The pocket holds a battery cartridge's power connector and closes the case round it. Datum is the case's front lower left corner, x right, y back, z up; the case is 196 wide and 150 high. The connector, 48 mm wide and 61 mm long, is centred on x = 160.6. Its back leans 15 degrees, mouth up and forward, with the tail end at y = 30.6, z = 21.4. Screws enter its back 8.5 and 27.5 mm from the tail, and 4.6 mm leads leave the tail 15.2 mm either side of centre and pass into the case. Plugging in pushes 80 N along it. The front plate ends at x = 119, and a cheek joins at x = 131. Left of the cheek, battery terminals reach x = 113 from y = 24 back, the lowest at z = 15. M4 nuts wait behind the right side at y = 23.5, z = 7 and 143. A side cover follows from y = 42 (31.5 within 15 mm of top and bottom), with 12 mm tongues at z = 32 and 118. Gas must get out. Make 20,000 a year.

The connector's lean sets the main surface: a slope from a ledge at z = 13.5 up to the front face at z = 135.5. Foot, ledge, slope, top band and right side are one 1.2 mm sheet of DC01, blanked in a die, folded on the brake and powder-coated.

Two 3.2 mm holes take the connector's screws, so the screws average 40 N each when the plug goes in. The leads pass through two windows, 11 mm wide, cut through the corner between ledge and slope directly under the tail. PVC edge trim, 9.5 mm long, clips onto the upper edge of each, so that a lead pulled tight doesn't chafe on bare sheet.

The right side lies behind the slope, which leaves the recess open there for the hand. It has two countersunk holes for the M4 screws, two notches for the cover's tongues and four slits, 19.5 x 1.3 mm, for gas. On the left, a 14 mm flange turns back from the slope and gives the cheek room for spot welds.

The part in CadQuery (millimetres):

```python
"""Pocket."""

from math import cos, radians, sin, tan
import cadquery as cq

W = 196
H = 150
T, R = 1.2, 1.2  # sheet and inside bend radius
BEND = T + R
GAP = 0.4
CORNER = 1
SEAM = 119
TAIL = 107.5
WING = 47
FIX = 7  # screws from top and bottom
NOTCH = 3
EAR_Y, EAR_H, COVER_Y, COVER_HOOK = 31.5, 15, 42, 43  # hooks are measured from mid-height
SCREW_Y = 23.5
SCREW_HEAD = 7
SCREW_HOLE = 5.4
HOOK_W = 12
LEAN, LEDGE, BAND, CHEEK_X = 15, 13.5, 135.5, 131
LAP = 14  # room for a spot weld
FOOT_Y, SLOPE_L = (BAND - LEDGE) * tan(radians(LEAN)), (BAND - LEDGE) / cos(radians(LEAN))
SLOPE = cq.Plane(
    (0, FOOT_Y, LEDGE), (1, 0, 0), (0, -cos(radians(LEAN)), -sin(radians(LEAN)))
)  # x across, y up the slope, z out of it
SLIT, SLITS = (19.5, 1.3), [(up, back) for up in (58.5, 110) for back in (8.3, 12.8)]
WINDOW_W, WINDOW_Y, WINDOW_UP = 11, 18, 6  # for each lead, through the corner between ledge and slope
LEDGE_STUB = 8
PLUG_X, PLUG_UP = 160.6, 8.2
POLE = 15.2
MOUNT_YS = (8.5, 27.5)
MOUNT_HOLE = 3.2


def fold(points, x0, x1, t=T, r=R, tip=CORNER):
    """Sheet from x0 to x1, folded along points (y, z) with the metal on their left; the first end has round corners."""
    p = [cq.Vector(*q) for q in points]
    ways = [(b - a).normalized() for a, b in zip(p, p[1:])]
    lefts = [cq.Vector(-way.y, way.x) for way in ways]
    bends = []
    for i, (corner, a, b) in enumerate(zip(p[1:], ways, ways[1:])):
        setback = (r + t if a.cross(b).z > 0 else r) * tan(a.getAngle(b) / 2)
        start, end = corner - a * setback, corner + b * setback
        bends.append((start, end, start + lefts[i] * t, end + lefts[i + 1] * t))

    sheet = cq.Workplane("YZ", origin=(x0, 0, 0)).moveTo(p[0].x, p[0].y)
    for start, end, _, _ in bends:
        sheet = sheet.lineTo(start.x, start.y).tangentArcPoint((end.x, end.y), relative=False)
    last = p[-1] + lefts[-1] * t
    sheet = sheet.lineTo(p[-1].x, p[-1].y).lineTo(last.x, last.y)
    for _, _, start, end in reversed(bends):
        sheet = sheet.lineTo(end.x, end.y).tangentArcPoint((start.x, start.y), relative=False)
    first = p[0] + lefts[0] * t
    sheet = sheet.lineTo(first.x, first.y).close().extrude(x1 - x0)

    if tip:
        end = p[0] + lefts[0] * (t / 2)
        nearest = cq.selectors.NearestToPointSelector
        sheet = sheet.edges(nearest((x0, end.x, end.y)) + nearest((x1, end.x, end.y))).fillet(tip)
    return sheet


def flange(a, b, up, height, tip=CORNER, over=(0, 0)):
    """A square bend whose outer corner runs from a to b; seen from up, the sheet lies on its left. Above the bend it may reach over into the corners."""
    along = cq.Vector(b) - cq.Vector(a)
    bent = fold([(0, height), (0, 0), (BEND + 1, 0)], 0, along.Length, tip=tip)
    if any(over):
        bent = bent.union(patch("XZ", -over[0], along.Length + over[1], BEND, height, -T, CORNER))
    return cq.Workplane(obj=bent.val().moved(cq.Location(cq.Plane(a, along, up))))


def patch(plane, u0, u1, v0, v1, depth, r=0, both=False):
    """A rectangular plate by its sides."""
    plate = (
        cq.Workplane(plane)
        .center((u0 + u1) / 2, (v0 + v1) / 2)
        .rect(u1 - u0, v1 - v0)
        .extrude(depth, both=both)
    )
    if r:
        plate = plate.edges(cq.selectors.ParallelDirSelector(plate.plane.zDir)).fillet(r)
    return plate


def on_slope(x, up, out=0):
    return SLOPE.toWorldCoords((x, up, out))


POLE_XS = (PLUG_X - POLE, PLUG_X + POLE)
POCKET_SCREWS = [(SCREW_Y, FIX), (SCREW_Y, H - FIX)]

x0, x1, top, ledge_end = SEAM + GAP, W - BEND, H - T - GAP, EAR_Y - GAP
left, low, high, inward = CHEEK_X + BEND, 2.2, SLOPE_L - 2, -SLOPE.zDir

pocket = (
    fold([(0, top), (0, BAND), (FOOT_Y, LEDGE), (0, LEDGE), (0, GAP)], left, x1, tip=0)
    .union(fold([(ledge_end, LEDGE), (0, LEDGE), (0, GAP)], x0, left, tip=0))
    .union(patch("XZ", x0, x1, BAND + 2 * GAP, top, -T))
    .edges("|Y")
    .edges("<Z or >Z")
    .fillet(CORNER)
)
pocket = (
    pocket.union(flange((W, ledge_end, LEDGE), (W, BEND, LEDGE), (0, 0, -1), LEDGE - GAP, over=(0, BEND)))
    .union(flange(on_slope(CHEEK_X, LAP / 2), on_slope(CHEEK_X, SLOPE_L - LAP / 2), inward, LAP))  # for the cheek's welds
    .union(flange(on_slope(W, high), on_slope(W, low), inward, BEND + 1, 0))
)

a, b = on_slope(W, low, -BEND), on_slope(W, high, -BEND)
rear, ear = COVER_Y - GAP, H - EAR_H - GAP
outside = cq.Workplane("YZ", origin=(W, 0, 0))
cheek = (
    outside.polyline(
        [(a.y, a.z), (rear, a.z), (rear, ear), (ledge_end, ear), (ledge_end, H - GAP), (b.y, H - GAP), (b.y, b.z)]
    )
    .close()
    .extrude(-T)
    .edges("|X")
    .edges(">Y or >Z")
    .fillet(CORNER)
)
notches = (
    cq.Workplane("YZ", origin=(W, 0, 0))
    .pushPoints([(COVER_Y, H / 2 + COVER_HOOK), (COVER_Y, H / 2 - COVER_HOOK)])
    .rect(2 * (NOTCH + GAP), HOOK_W + 4 * GAP)
    .extrude(-T)
    .edges("|X")
    .fillet(T / 2)
)
slits = (
    cq.Workplane("YZ", origin=(W, 0, 0))
    .pushPoints([on_slope(W, up, -back).toTuple()[1:] for up, back in SLITS])
    .slot2D(*SLIT, angle=90 + LEAN)
    .extrude(-T)
)
pocket = pocket.union(cheek.cut(notches).cut(slits))

pocket = (
    pocket.copyWorkplane(cq.Workplane("YZ", origin=(W, 0, 0)))
    .pushPoints(POCKET_SCREWS)
    .cskHole(SCREW_HOLE, SCREW_HEAD, 90, 2 * T)
)
pocket = (
    pocket.copyWorkplane(cq.Workplane(SLOPE))
    .pushPoints([(PLUG_X, PLUG_UP + y) for y in MOUNT_YS])
    .hole(MOUNT_HOLE, 2 * T)
)

# the leads' windows; behind the cheek the ledge keeps away from the terminals
above = cq.Plane.XY((0, 0, LEDGE + T))
for x in POLE_XS:
    pocket = pocket.cut(patch(above, x - WINDOW_W / 2, x + WINDOW_W / 2, WINDOW_Y, WING, -3 * T, 2 * CORNER))
pocket = pocket.cut(patch(above, TAIL, CHEEK_X - 2 * T, LEDGE_STUB, WING, -3 * T, 2 * CORNER))
for x in POLE_XS:
    pocket = pocket.cut(patch(SLOPE, x - WINDOW_W / 2, x + WINDOW_W / 2, -T, WINDOW_UP, 2 * T, T / 2, both=True))

result = pocket
```
